Artificial fingers are slippery where objects rest against their sides. A soft pad is wanted for one flank of the middle segment, 200 a year.

- It sits in a pocket of a rigid shell. From the segment's rear joint (x toward the tip, y to the back) the pocket's corners are (-4.3, -2.2), (1.2, -5.8), (10.6, -4.6), (9.6, 3.2) and (-2.4, 2.9).
- The pocket's floor is 6.6 mm from the finger's mid-plane, and the wall under it is 1.45 mm thick.
- Three holes pass through this wall, at (-1.2, 0.4), (3.4, -1.4) and (7.6, 0.4). They are 2.4 mm wide, and 3.6 mm wide over the inner 0.7 mm. A metal link closes them from inside.
- The shell's surface beside the pocket is gently curved. It lies 7.5 mm from the finger's mid-plane at y = -5.8, 8.4 mm at y = 0 and 7.9 mm at y = 3.2.
- The pad must grip wet objects, stay in under drag, and be replaceable without glue.

Silicone grips when wet and is soft enough to button in. The pad fills its pocket, whose walls take the drag, and three studs only keep it from lifting. Their 3.6 mm heads squeeze through the 2.4 mm holes, helped by a 0.3 mm bevel, and the link behind then shuts them in.

The outer face follows the shell's curve but stands 0.6 mm proud, so objects touch silicone first. Four slanted grooves, 1.1 mm wide and 0.4 mm deep, take up the film of water. Their floors still lie 0.2 mm above the shell. The rim is rounded by 0.4 mm, so that it does not catch.

I mould it between two plates that part at the pocket's floor: the tread lies in one and the studs in the other. The soft heads pull out of their undercuts.

CAD program (CadQuery, mm):

```python
"""Right grip. Moulded apart and buttoned into the cover. Its pocket takes the drag, and the middle link shuts the studs' heads in."""

import math
import cadquery as cq

SMALL_EDGE = 0.3
LINK_W = 10
COVER_SECTION = [(-7.2, 7.2, 1.5), (0, 8.8, 14), (7.8, 6.6, 4.4)]
GRIP_SIDE = [(-4.3, -2.2), (1.2, -5.8), (10.6, -4.6), (9.6, 3.2), (-2.4, 2.9)]
GRIP_FLOOR, GRIP_PROUD, GRIP_GROOVES = 6.6, 0.6, (-1.1, 1.7, 4.5, 7.3)
PAD_KEY = (2.4, 3.6, 0.7)
GRIP_KEYS = [(-1.2, 0.4), (3.4, -1.4), (7.6, 0.4)]
TUNNEL_HALF = LINK_W / 2 + 0.15
COVER_EDGE = 0.4
GROOVE_W = 1.1
GROOVE_DEPTH = 0.4


def cover_section(proud=0):
    """The cover's upper half as a long bar, with its section (y, z) raised by proud."""
    corners = [(y, half + proud) for y, half, _ in COVER_SECTION]
    bar = (
        cq.Workplane("YZ")
        .workplane(offset=-50)
        .polyline([(corners[0][0], 0), *corners, (corners[-1][0], 0)])
        .close()
        .extrude(100)
    )
    for y, half, r in COVER_SECTION:
        bar = bar.edges(cq.selectors.NearestToPointSelector((0, y, half + proud))).fillet(r)
    return bar


# Slanted grooves, each from (x, 1.6) to (x + 1.9, -3.6)
grooves = (
    cq.Workplane("XY", origin=(0, 0, GRIP_FLOOR))
    .pushPoints([(x + 1.9 / 2, (1.6 - 3.6) / 2) for x in GRIP_GROOVES])
    .slot2D(math.hypot(1.9, 5.2) + GROOVE_W, GROOVE_W, math.degrees(math.atan2(-5.2, 1.9)))
    .extrude(12 - GRIP_FLOOR)
    .cut(cover_section(GRIP_PROUD - GROOVE_DEPTH))
)

# The studs that button into the cover's wall
neck, head, height = PAD_KEY
stud = (
    cq.Workplane("XZ")
    .polyline([
        (0, 0),
        (head / 2 - SMALL_EDGE, 0),
        (head / 2, SMALL_EDGE),
        (head / 2, height),
        (neck / 2, height),
        (neck / 2, 2),
        (0, 2),
    ])
    .close()
    .revolve(360, (0, 0, 0), (0, 1, 0))
)

grip = (
    cq.Workplane("XY", origin=(0, 0, GRIP_FLOOR))
    .polyline(GRIP_SIDE)
    .close()
    .extrude(12 - GRIP_FLOOR)
    .edges("|Z").edges("not >X").fillet(1)
    .edges(">X").fillet(0.8)
    .intersect(cover_section(GRIP_PROUD))
)
# The rim of the outer face
grip = grip.edges("not (<Z or |X or |Z)").fillet(COVER_EDGE)
grip = grip.cut(grooves)
for x, y in GRIP_KEYS:
    grip = grip.union(stud.translate((x, y, TUNNEL_HALF)))

result = grip
```
